Between the metal neck of an espresso machine's filter holder and its plastic handle goes a visible transition piece. The neck ends in a flat face of 20 mm diameter. An M10 rod stands out of it on the axis, runs through this part and the handle, and draws all three together. The handle starts with a flat face of 28 mm diameter, its edge rounded by 1 mm, and has a spigot of 19.7 mm diameter, 3 mm long, round the rod. The user turns the holder with up to 50 N at the handle's far end, 112 mm behind that face. The part gets hot, wet and covered in coffee, and is wiped daily. Quantity: 4,000 a year.

Two different diameters must meet here without a step that traps coffee, and the joint at the neck, 16 mm further from the hand, must carry 50 N x 128 mm = 6.4 Nm of bending. I turn the part from free-cutting brass bar and chrome it, to wipe clean.

It begins at the neck's 20 mm and widens to 30 mm between 2 and 10 mm from the neck, with 3 mm blends. The handle's 28 mm face then lies inside its rim, so small errors of centring don't show.

The rear has a socket of 20 mm diameter, 4 mm deep. It centres the 19.7 mm spigot and leaves 1 mm under its end, so the flat faces meet first and carry the clamping force and the bending.

At 16 mm long, it keeps 12 mm of solid brass in front of the socket. The 10.5 mm bore clears the rod.

CAD program (CadQuery, mm):

```python
"""Ferrule."""

import cadquery as cq

ROD_CLEAR = 10.5
NECK_D = 20
FERRULE_D = 30
FERRULE_SEAT = 4
FERRULE_L = 16

# The (radius, z) outline revolved about z.
ferrule = (
    cq.Workplane("XZ")
    .polyline([
        (ROD_CLEAR / 2, 0),
        (NECK_D / 2, 0),
        (NECK_D / 2, 2),
        (FERRULE_D / 2, 10),
        (FERRULE_D / 2, FERRULE_L),
        (NECK_D / 2, FERRULE_L),
        (NECK_D / 2, FERRULE_L - FERRULE_SEAT),
        (ROD_CLEAR / 2, FERRULE_L - FERRULE_SEAT),
    ])
    .close()
    .revolve(360, (0, 0, 0), (0, 1, 0))
)

# Both ends of the flare, then the outer rim
ferrule = (
    ferrule.edges("%CIRCLE")
    .filter(lambda e: 1 < e.Center().z < 11)
    .fillet(3)
)
ferrule = ferrule.faces(">Z").edges(cq.selectors.RadiusNthSelector(-1)).fillet(1)

result = ferrule
```
